Upper plate of a coil spring on a damper.

- Datum: the plane of the spring's upper end; up is towards the eye.
- The spring hangs below: 63 outside, 49 inside, 7 mm round wire, pushing up with 220 to 1,960 N. It should stay roughly central.
- The thrust goes into a steel collar, 28 across, whose lower face is 1.96 mm below the datum. A shank 17 across runs down from it through the plate.
- A rubber stop, 29 across at its foot, presses up against the plate's underside, 5 mm below the datum, with about 1,040 N.
- The eye's bracket begins 8.5 mm above the datum.
- Room across: 80 mm. Salt and water.
- Before the eye is fitted, the plate is held down against the spring.
- Yearly need: 30,000.

The collar sits lower than the spring's end, so the plate has to be a dish. I press it from 3.04 mm S355, pierce it, and plate it with zinc.

The middle drops 5 mm to a flat about 29.7 across. The 28 mm collar bears on its upper face and the rubber's foot on its lower, so the stop's force goes straight through the sheet into the collar. The 17.3 hole centres the plate on the shank.

A sloping wall leads up to the flange, which is 63.5 across, as wide as the spring. This hub limits the coil's sideways shift to 3.8 mm. The flange's top is 3 mm above the datum, clear of the bracket.

The worst bending is at the collar's edge. Taken as radial strips, 1,960 / (2π × 14) × 14 = 312 Nmm per mm gives about 200 MPa, which S355 carries.

The model, in OpenSCAD:

```openscad
// Rod seat.

$fn = 96;

SHANK_D = 17;
SEAT_D = 63.5;
SEAT_T = 3.04;
SEAT_BEND = 2.2;
// the rod seat's hub, which centres the spring
DISH_R = 17;
DISH_ROOT_R = 22;
DISH_H = 5;
DISH_HOLE_D = SHANK_D + 0.3;
SEAT_RADIUS = SEAT_T + SEAT_BEND;

SLOPE = atan2(DISH_H, DISH_ROOT_R - DISH_R);
BEND = SEAT_RADIUS * tan(SLOPE / 2);  // from a corner of the face to the ends of its bend

HUB_CENTRE = [DISH_R - BEND, -DISH_H + SEAT_RADIUS];
ROOT_CENTRE = [DISH_ROOT_R + BEND, -SEAT_RADIUS];

// points of an arc from angle a to angle b, both ends included
function arc(centre, r, a, b) =
    let (n = ceil($fn * abs(b - a) / 360))
    [for (i = [0:n]) let (t = a + (b - a) * i / n) centre + r * [cos(t), sin(t)]];

rotate_extrude($fn = 192)
    polygon(concat(
        // the face, from the hole to the rim
        [[DISH_HOLE_D / 2, -DISH_H]],
        arc(HUB_CENTRE, SEAT_RADIUS, -90, -90 + SLOPE),
        arc(ROOT_CENTRE, SEAT_RADIUS, 90 + SLOPE, 90),
        [[SEAT_D / 2, 0]],
        // the other side of the sheet, back to the hole
        [[SEAT_D / 2, SEAT_T]],
        arc(ROOT_CENTRE, SEAT_RADIUS + SEAT_T, 90, 90 + SLOPE),
        arc(HUB_CENTRE, SEAT_BEND, -90 + SLOPE, -90),
        [[DISH_HOLE_D / 2, -DISH_H + SEAT_T]]
    ));
```
